Under each arm of a small quadcopter a white LED, 3.5 × 2.8 × 1.9 mm, shines downward, and this piece covers it, lets the light out and carries it. The arm is a channel open below, 6.6 mm wide at its mouth. Measured along it from the LED's centre, a 1.4 mm screw passes at 4.4 mm toward the rotor, through a boss that ends 1.1 mm inside the channel's mouth; another part's boss presses up from below, level with the mouth. Toward the hinge, wires turn down 2.8 mm from the LED's centre. Yearly need: 400,000.

Polycarbonate is clear and takes knocks, and at this number the lens is moulded. It is a flat plate of 8.65 × 6.3 mm that lies flush in the mouth of the channel.

Its 1.1 mm thickness fills the space between the two bosses, so the screw that is there anyway clamps it through a 1.6 mm hole; it needs no clip or screw of its own. Toward the hinge the plate ends 2.25 mm from the LED's centre, short of the wires.

Two cheeks, 1 mm high and 2.9 mm apart, stand on the inner face. They place the LED across the channel while it is glued, with its light going straight through the plate.

CAD program (FreeCAD, mm):

```python
"""Lamp lens, drawn in its place in the arm: z is the rotor's axis, upward, and x runs from the hinge toward the rotor.
The LED's centre is at x = -23.2, and the channel's mouth at z = 15.6."""

import FreeCAD as App
import Part
from FreeCAD import Vector

PLAY = 0.2
SEAM = 15.5
SMALL_CLEAR_D = 1.6
ARM_LOW = SEAM + PLAY / 2
CHANNEL_HALF = 3.2
POD_BACK = -18
ROOT_SCREW = -18.8
LENS_T = 1.1
LAMP, LAMP_X = (3.5, 2.8, 1.9), -23.2           # PLCC-2 3528


def block(x0, x1, y0, y1, z0, z1):
    (x0, x1), (y0, y1) = sorted((x0, x1)), sorted((y0, y1))
    return Part.makeBox(x1 - x0, y1 - y0, z1 - z0, Vector(x0, y0, z0))


top = ARM_LOW + LENS_T
lens = block(LAMP_X - LAMP[0] / 2 - 0.5, POD_BACK + 1.2, -CHANNEL_HALF + 0.05, CHANNEL_HALF - 0.05, ARM_LOW, top)
for side in (-1, 1):
    lens = lens.fuse(block(LAMP_X - LAMP[0] / 2, LAMP_X + LAMP[0] / 2, side * (LAMP[1] / 2 + 0.05), side * (LAMP[1] / 2 + 1.05), top, top + 1))
lens = lens.cut(Part.makeCylinder(SMALL_CLEAR_D / 2, LENS_T, Vector(ROOT_SCREW, 0, ARM_LOW)))

result = lens.removeSplitter()
Part.show(result)
```
